A thermocouple's junction, a 1.5 mm bead, must stay 0.5 mm below the foot of a crucible at up to 1400 °C, on the axis of a vacuum furnace; the foot lies 166.9 mm from the mounting flange. This part carries the junction's two bare 0.3 mm wires, 1.1 mm apart, and keeps them insulated down to about 25 mm from the flange, where they turn aside. On the way it passes through earthed plates and shields, the tightest hole being 3.1 mm, and a 1 mm thick metal fork with a 2.6 mm slot, fixed between 113 and 114 mm, has to hold its height. The nearest heater wire runs at 15.6 mm radius, and 200 are made a year.

The junction's height depends on this tube, so it runs straight from the turn in the wires to just under the bead, in one piece 139.45 mm long. Its top stands 0.05 mm below the bead.

Alumina insulates the wires and stands 1400 °C. Hot alumina should stay away from heater wire, but here on the axis it is more than 13 mm off. The section is extruded with both bores, then fired.

The 0.4 mm bores let 0.3 mm wire be threaded through, and 0.7 mm of ceramic stays between them. The outside is 3 mm, loose by 0.1 mm in the tightest hole.

A groove ground 87.55 mm from the lower end takes the fork. It is 1.1 mm wide for the 1 mm fork, so the height can shift by only 0.1 mm. It is 0.25 mm deep: the 2.5 mm core enters the 2.6 mm slot, the fork catches 0.2 mm on each side, and 0.5 mm of wall remains outside the bores.

The model, in CadQuery:

```python
"""Main sensor tube. Its lower end is at z = 0, 25.4 mm from the mounting flange; the _Z values count from the flange."""

import cadquery as cq

JACKET_Z = 114
MOUTH_Z = 283
REAR_PLATE_T = 1
CRUCIBLE_WALL = 0.9
CRUCIBLE_L = 117
CRUCIBLE_Z = MOUTH_Z + CRUCIBLE_WALL - CRUCIBLE_L
TC_LEGS = 1.1
TC_BORE = 0.4
MAIN_TUBE_D = 3
TUBE_PLAY = 0.1
MAIN_KNEE_Z = 24.5
MAIN_KNEE_GAP = 0.9
JUNCTION_R, JUNCTION_GAP = 0.75, 0.5  # the bead's radius, and its gap to the crucible
MAIN_TIP_Z = CRUCIBLE_Z - JUNCTION_GAP - JUNCTION_R
KEEPER_GROOVE = 0.25
KEEPER_Z, KEEPER_GROOVE_W = JACKET_Z - REAR_PLATE_T, REAR_PLATE_T + TUBE_PLAY

d = MAIN_TUBE_D
tube_l = MAIN_TIP_Z - JUNCTION_R - 0.05 - MAIN_KNEE_Z - MAIN_KNEE_GAP
groove_at = KEEPER_Z - TUBE_PLAY / 2 - MAIN_KNEE_Z - MAIN_KNEE_GAP

groove = (
    cq.Workplane("XY", origin=(0, 0, groove_at))
    .circle((d + 1) / 2)
    .circle(d / 2 - KEEPER_GROOVE)
    .extrude(KEEPER_GROOVE_W)
)

result = (
    cq.Workplane("XY")
    .circle(d / 2)
    .pushPoints([(0, -TC_LEGS / 2), (0, TC_LEGS / 2)])
    .circle(TC_BORE / 2)
    .extrude(tube_l)
    .cut(groove)
)
```
